Inside a robot's wrist, a bevel gear drives the input of a reducer. This part holds the gear's bearing in line with that reducer.

Interfaces, from the bosses on which the part rests:
- Housing bore 176 mm, shared with the reducer
- Four M6 threads on a 152 mm circle, at 45 degrees to the main axes
- The reducer begins 14 mm above the bosses, and nothing may touch it
- Bearing 16008 (40 x 68 x 9), its gear-side face level with the bosses; the gear pushes it toward the reducer
- Grease must pass freely between gear room and reducer

Duty is about 1 kN of tooth force at peak and up to 2430 rpm. The part itself stands still, in grease. Make 200 a year.

Alignment decides this part: the bearing must share the reducer's axis, and both are guided by the same 176 mm bore. A ring turned from 6061, with its rim and bearing seat cut in one chucking, gives that directly. The rim is 0.04 mm under the bore, so it slides in.

With 14 mm available, the plate is 12 mm thick and stays 2 mm clear of the reducer. The seat is 9 mm deep; behind it the bore steps down to 60 mm, and this shoulder takes the gear's thrust. The M6 heads are sunk in 6.5 mm counterbores, so they lie below the surface.

Four 40 mm holes on a 61 mm radius let the grease through. They stand between the screws and leave 7 mm of metal both toward the bearing seat and toward the rim.

CAD program (FreeCAD, mm):

```python
"""Mitre plate."""

import math
import FreeCAD as App
import Part
from FreeCAD import Vector

SLIP = 0.04
PRESS = 0.02
CLEAR = {6: 6.6}
SPOT = {6: 11}
J5_GEAR_PILOT = 176
BEARINGS = {"16008": (40, 68, 9)}
MITRE_PLATE_T = 12
MITRE_PLATE_CIRCLE = 152
MITRE_PLATE_HEADS = 5.5


def polar(r, angle):
    return r * math.cos(math.radians(angle)), r * math.sin(math.radians(angle))


def circle(d, count):
    """A bolt circle that straddles its x axis."""
    return [polar(d / 2, (k + 0.5) * 360 / count) for k in range(count)]


def spun(profile):
    """Revolves (radius, height) about the z axis."""
    points = [Vector(r, 0, z) for r, z in profile]
    wire = Part.makePolygon(points + points[:1])
    return Part.Face(wire).revolve(Vector(0, 0, 0), Vector(0, 0, 1), 360)


outer = (J5_GEAR_PILOT - SLIP) / 2
seat = (BEARINGS["16008"][1] - PRESS) / 2
seat_depth = BEARINGS["16008"][2]
inner = 60 / 2
edge = 1
bore_edge = 0.5

MITRE_PLATE = [
    (outer - edge, 0),
    (outer, edge),
    (outer, MITRE_PLATE_T - edge),
    (outer - edge, MITRE_PLATE_T),
    (inner + bore_edge, MITRE_PLATE_T),
    (inner, MITRE_PLATE_T - bore_edge),
    (inner, seat_depth + bore_edge),
    (inner + bore_edge, seat_depth),
    (seat, seat_depth),
    (seat, bore_edge),
    (seat + bore_edge, 0),
]

cuts = []
for x, y in circle(MITRE_PLATE_CIRCLE, 4):
    # counterbores
    cuts.append(Part.makeCylinder(SPOT[6] / 2, MITRE_PLATE_T - MITRE_PLATE_HEADS + 1, Vector(x, y, MITRE_PLATE_HEADS)))
    # screw holes
    cuts.append(Part.makeCylinder(CLEAR[6] / 2, MITRE_PLATE_T + 2, Vector(x, y, -1)))
for angle in range(0, 360, 90):
    # grease way
    x, y = polar(61, angle)
    cuts.append(Part.makeCylinder(40 / 2, MITRE_PLATE_T + 2, Vector(x, y, -1)))

piece = spun(MITRE_PLATE)
for cutter in cuts:
    piece = piece.cut(cutter)

result = piece
Part.show(result)
```
